Water that leaks into a submersible's tail collects behind an internal flange, and a small leak probe has to hang there with its tip less than 2 mm above the floor, as far aft as the floor stays level. Measured from the flange's front face and the hull's axis, the flange is 18 mm thick with a bore of 54 mm radius and an M3 thread in its front face 58.5 mm below the axis; the tail's mouth in front of it and the bay behind it both have a radius of 64 mm, and the bay is level until 57 mm back. The probe is a 16 x 8 x 1.6 mm board with an M3 hole in its middle, weighs 1 g and stands upright; servos, which are fitted later, keep the space within 42 mm of the axis, access is from the front only, and 25 are needed a year.

The probe weighs nothing to speak of, so reach and access shape the part. The only thread is on the flange's front face, so the hanger reaches over the flange and down behind it. Its foot, 5 mm thick, is screwed on from the front, where a key can get at it.

The arm is 5 mm thick and 10 mm wide, and its underside, 53.6 mm below the axis, clears the flange's round bore by 0.4 mm in the middle and just under 0.2 mm at its edges. At its end an 11 mm long head drops to 59 mm. The probe is screwed to the head's aft face, 54 mm behind the flange's front, with its middle at 54.7 mm. Its tip is then at 62.7 mm, 1.3 mm above the floor and still on the level part.

Printed on its side in PA12, it needs no tool. An M3 insert takes the probe's screw. The hanger goes in before the servos, 9 mm high and with the probe on, and is then lowered: on its way through the flange the probe's top is 37.7 mm below the axis, in the space that the servos take up later.

CAD program (build123d, mm):

```python
"""Probe hanger. It reaches over the cone's flange, and holds the tail's leak probe down in the bay behind it."""

from collections import namedtuple
from build123d import *

STEM_D = 10
SHOULDER_Y = 1026
SHOULDER_PCR = 58.5
TAIL_LEAK_Y, TAIL_LEAK_R = 1080, 54.7  # at the aft end of the cone's bay, where water stands with the nose up too
HANGER_W, HANGER_T, HANGER_R, HANGER_HEAD = 10, 5, (53.6, 59, 63), 11  # undersides of its arm, head and foot; length of its head
PITCHES = {2.5: 0.45, 3: 0.5, 4: 0.7, 5: 0.8, 6: 1, 9: 0.75, 10: 1, 12: 1, 14: 1}  # ISO 261; fine from M9 up
AFT = (0, 1, 0)
AHEAD = (0, -1, 0)


def facing(point, way):
    """A place with its z pointing the given way."""
    return Plane(origin=point, x_dir=(0, 1, 0) if abs(way[0]) > 0.5 else (1, 0, 0), z_dir=way).location


def outline(corners, origin=(0, 0)):
    """A polygon about an origin, rounded at the corners that give a radius."""
    points = [(c[0] - origin[0], c[1] - origin[1]) for c in corners]
    clockwise = sum(a[0] * b[1] - b[0] * a[1] for a, b in zip(points, points[1:] + points[:1])) < 0
    with BuildSketch() as sketch:
        Polygon(*(points[::-1] if clockwise else points), align=None)
        for point, corner in zip(points, corners):
            if len(corner) > 2:
                fillet(sketch.vertices().sort_by_distance((*point, 0))[0], corner[2])
    return sketch.sketch


Bore = namedtuple("Bore", "at d depth kind", defaults=("drill",))
SINKS = {3: 4.2, 3.4: 6.8, 6.6: 13.5, STEM_D: 11.6}


def pilot(hole):
    """Diameter and depth of the drill that goes first."""
    if hole.kind in ("tap", "blind"):
        return round(hole.d - PITCHES[hole.d], 2), hole.depth + 1.6 * PITCHES[hole.d]
    if hole.kind in ("ream", "seal"):
        return round(hole.d - 0.2, 1), hole.depth + 0.6
    return hole.d, hole.depth


def local(holes, place):
    """Holes as seen from a piece's own origin."""
    return [hole._replace(at=place.inverse() * hole.at) for hole in holes]


def drill(holes, place=Pos()):
    """Cuts holes into the part that is being built."""
    for hole in local(holes, place):
        r, (core, deep) = hole.d / 2, pilot(hole)
        mouth = SINKS[hole.d] / 2 if hole.kind in ("sink", "seal", "chamfer") else r
        point = 0 if hole.kind in ("face", "blind", "back") else 0.3 * core
        corners = [(0, 1), (mouth, 1), (mouth, 0), (r, r - mouth), (r, -hole.depth), (core / 2, -hole.depth), (core / 2, -deep), (0, -deep - point)]
        revolve(hole.at * (Plane.XZ * outline(list(dict.fromkeys(corners)))), hole.at.z_axis, mode=Mode.SUBTRACT)


TAIL_LEAK_SEAT = facing((0, TAIL_LEAK_Y, -TAIL_LEAK_R), AFT) * Rot(0, 0, 180)
HANGER_SEAT = facing((0, SHOULDER_Y, -SHOULDER_PCR), AHEAD)

(arm, head, foot), end = (-r for r in HANGER_R), TAIL_LEAK_Y - SHOULDER_Y
side = [(-HANGER_T, foot), (0, foot), (0, arm), (end - HANGER_HEAD, arm, 2), (end - HANGER_HEAD, head, 2), (end, head), (end, arm + HANGER_T), (-HANGER_T, arm + HANGER_T, 3)]
with BuildPart() as hanger:
    extrude(Plane.YZ * outline(side), HANGER_W / 2, both=True)
    drill([Bore(HANGER_SEAT * Pos(0, 0, HANGER_T), 3.6, HANGER_T + 1), Bore(TAIL_LEAK_SEAT, 4, 9.5, "face")], Pos(0, SHOULDER_Y, 0))

result = hanger.part
```
